A cabinet's removable back is a thin sheet pressed on foam by a few screws. Between the screws the foam would bow it outward. This piece stiffens one upright edge.

- It is fixed to the inside of the sheet, beside the foam, whose inner edge is 448 from the cabinet's middle.
- The foam pushes with up to 0.25 N per mm of its length. It is squeezed by 4.5 mm and may lose 1 mm at most.
- The edge's screws are 317, 676 and 317 apart.
- The cabinet's side rails, with their screw heads, begin 438.9 from the middle and 16 in front of the sheet; the piece must pass inside them.
- It meets two cross ribs, 1,500 apart.
- The sheet is painted steel. 600 a year.

The longest gap between screws, 676 mm, sets the section. A folded angle of 1.5 mm steel with a 15 mm foot and a 30 mm web has a second moment of about 6,200 mm⁴. Under 0.25 N/mm it bows by 5wL⁴/384EI = 0.5 mm, half of what the foam may lose, even if the sheet itself adds nothing.

The foot points outward and ends at the foam's edge, which brings the stiffness as close to the push as it can get. The web then stands 433 to 434.5 from the middle and passes the screw heads on the rails with 4 mm to spare.

The length is 1,500, from one cross rib to the other. Laser and press brake make it from the same kind of sheet as the panel, which suits spot welding and a common coat of paint. It has no holes.

The part in build123d (millimetres):

```python
"""Back stile."""

from build123d import *

SHEET = 1.5
RIB_FOOT = 15
RIB_SPAN = 1500
BACK_STILE = 30


def span(size, middle=0):
    return middle - size / 2, middle + size / 2


def folded(line, thickness, z, radius=None, plane=Plane.XY):
    """Sheet folded along a middle line, with bends of that inside radius, between two heights."""
    radius = radius or thickness
    points = [Vector(*p) for p in line]
    ways = [(b - a).normalized() for a, b in zip(points, points[1:])]
    normals = [Vector(-w.Y, w.X) for w in ways]
    mitres = [normals[0], *[(a + b) / (1 + a.dot(b)) for a, b in zip(normals, normals[1:])], normals[-1]]
    left, right = ([p + m * (side * thickness / 2) for p, m in zip(points, mitres)] for side in (1, -1))
    with BuildSketch(plane.offset(z[0])) as section:
        Polygon(*right, *left[::-1], align=None)
        for k in range(1, len(points) - 1):
            inner, outer = (left[k], right[k]) if ways[k - 1].cross(ways[k]).Z > 0 else (right[k], left[k])
            fillet(section.vertices().sort_by_distance(inner)[0], radius)
            fillet(section.vertices().sort_by_distance(outer)[0], radius + thickness)
    extrude(section.sketch, z[1] - z[0], dir=plane.z_dir)


def rib(depth, z):
    """An angle with its heel on the z axis. The foot, along x, is spot welded to a sheet; the web stands along y."""
    folded([(RIB_FOOT, SHEET / 2), (SHEET / 2, SHEET / 2), (SHEET / 2, depth)], SHEET, z)


with BuildPart() as stile:
    rib(BACK_STILE, span(RIB_SPAN))

result = stile.part
```
